Inside the table of a linear slide, a thin steel strip comes down from a hump and has to be pressed back toward the body's top. This part does the pressing, one at each end of the table, 3,000 a year.

Use x from the table's middle, y from the centreline, z from the mounting face. The strip is 31 mm wide. Its upper side comes down on a curve of 40 mm radius and lies flat at z 48.1 from x 50 on. Hold it on that curve near x 41, where it pushes back with about 5 N while sliding at up to 538 mm/s. The table's cover offers two round bosses at x 41.2, y ±19.5, ending at z 52, each with a 1.7 mm pilot hole for a 2.2 mm tapping screw. The side walls' tops, at z 48, pass below; leave room there for the screw heads. Magnetic tapes, set flush in those tops, hold the flat strip down.

Sliding contact on bare steel, without oil, points to acetal, and at this number a small mould is the cheap way to a smooth edge.

The shoe is a straight bar across the strip, 32.6 mm long, so it overlaps each edge by 0.8 mm and can't score a line inside them. It is 3.4 mm wide with a fully rounded underside, which meets the strip's curve without a corner. The bar reaches down to z 49.1, 1 mm above the flat strip: it leads the strip down and never pinches it against the body.

Two ears, 1.5 mm thick, reach out to the bosses. Screw heads under them end near z 48.7, still clear of the walls. The back is one flat plane at z 52, where the mould parts and the bosses seat.

The model, in OpenSCAD:

```openscad
// Strip shoe. Leads the strip back down to the magnetic tapes; Z = 0 meets the cover's bosses.

$fn = 96;

CLEAR_2 = 2.4;
WALL_TOP = 48;
STRIP_T = 0.1;
// the strip's path through the table, with its radii at the crest and at the foot
WAVE_Z = 55.3;
WAVE_X = 20;
WAVE_R = 25;
FOOT_R = 40;
WAVE_ANGLE = acos(1 - (WAVE_Z - WALL_TOP) / (WAVE_R + FOOT_R + STRIP_T));
WAVE_FOOT = WAVE_X + (WAVE_R + FOOT_R + STRIP_T) * sin(WAVE_ANGLE);
// it bears on the wave's slope, 1 above the flat strip
SHOE_W = 3.4;
SHOE_L = 32.6;
SHOE_X = 41.2;
SHOE_Z = 52;
SHOE_AXIS = WALL_TOP + STRIP_T + FOOT_R - sqrt(pow(FOOT_R - SHOE_W / 2, 2) - pow(WAVE_FOOT - SHOE_X, 2));
EAR_Y = 19.5;
EAR_W = 5.4;
EAR_T = 1.5;

r = SHOE_W / 2;
axis = SHOE_AXIS - SHOE_Z;
eps = 0.01;

module shoe_profile() {
    intersection() {
        union() {
            translate([0, axis]) circle(r);
            translate([-r, axis]) square([SHOE_W, -axis]);
        }
        translate([-SHOE_W, -2 * SHOE_W]) square([2 * SHOE_W, 2 * SHOE_W]);
    }
}

module shoe() {
    rotate([90, 0, 0])
        linear_extrude(height = SHOE_L, center = true)
            shoe_profile();
}

module ears() {
    translate([0, 0, -EAR_T])
        difference() {
            hull()
                for (y = [-EAR_Y, EAR_Y])
                    translate([0, y, 0]) cylinder(d = EAR_W, h = EAR_T);
            for (y = [-EAR_Y, EAR_Y])
                translate([0, y, -eps]) cylinder(d = CLEAR_2, h = EAR_T + 2 * eps);
        }
}

union() {
    shoe();
    ears();
}
```
